An 11.7 kg pump rotor set, running at 27,000 rpm, is trimmed to balance grade G2.5 in two planes, and the upper one is a ring that can be reached from the pump's inlet. It lies in a round recess in the aluminium rotor, 68 mm across with a 5 mm corner radius, round a central boss 25 mm across with a 2 mm radius at its foot, and under the washers (11 mm across) of the eight M5 bolts on a 40 mm circle that hold the rotor. Corrosive process gas passes over it, no gas may stay trapped in the bolt holes, and 500 rings a year are needed.

Grade G2.5 allows 2.5 / 2,827 × 11,700 g = 10 g·mm for the whole set. A short M3 set screw of about 0.15 g, 29 mm from the axis, corrects about 4 g·mm, so 24 tapped holes at that radius give fine enough steps. They lie 2.5 mm clear of the washers.

The ring is turned from 304 stainless, which resists the gas and keeps the trim threads out of the aluminium rotor. It is 5 mm thick and 66 mm across. Even as a free hoop at its rim speed it would carry only 7,900 × 93² = 68 MPa.

Its bore of 25.04 mm centres it on the boss, with a 2 mm chamfer over the foot radius. From 22 mm radius outward the underside is cut back by 1 mm. That cut breaks into the bolt holes and vents them, and with the chamfered edge it clears the recess's corner radius.

CAD program (FreeCAD, mm):

```python
"""Balance ring."""

from math import cos, radians, sin

import FreeCAD as App
import Part
from FreeCAD import Vector

RECESS_R = 34
BOSS_R = 12.5
BALANCE_T = 5
ROTOR_BOLT_R = 20
ROTOR_BOLT_COUNT = 8
HUB_FILLET = 2
TRIM_R = 29
DOWN = Vector(0, 0, -1)


def polar(r, angle, z=0):
    return Vector(r * cos(radians(angle)), r * sin(radians(angle)), z)


def circle(r, count, z, start=0):
    return [polar(r, start + 360 * i / count, z) for i in range(count)]


def drill(places, along, d, depth):
    return [Part.makeCylinder(d / 2, depth, p, along) for p in places]


def turned(points):
    """Revolves a half section about z. A point is (r, z)."""
    corners = [Vector(r, 0, z) for r, z in points]
    face = Part.Face(Part.makePolygon(corners + corners[:1]))
    return face.revolve(Vector(0, 0, 0), Vector(0, 0, 1), 360)


inner = BOSS_R + 0.02
step = ROTOR_BOLT_R + 2
outer = RECESS_R - 1

# Half section with its chamfers
BALANCE_RING = [(inner, HUB_FILLET), (inner + HUB_FILLET, 0),
                (step - 0.2, 0), (step, 0.2), (step, 1),
                (outer - 1.5, 1), (outer, 1 + 1.5),
                (outer, BALANCE_T - 0.5), (outer - 0.5, BALANCE_T),
                (inner + 0.5, BALANCE_T), (inner, BALANCE_T - 0.5)]

# Threads stand at their major diameter
ROTOR_BOLTS = drill(circle(ROTOR_BOLT_R, ROTOR_BOLT_COUNT, BALANCE_T), DOWN, 5.5, BALANCE_T + 0.5)
BALANCE_TAPS = drill(circle(TRIM_R, 24, BALANCE_T, 7.5), DOWN, 3, BALANCE_T + 1)

result = turned(BALANCE_RING).cut(ROTOR_BOLTS + BALANCE_TAPS)
Part.show(result)
```
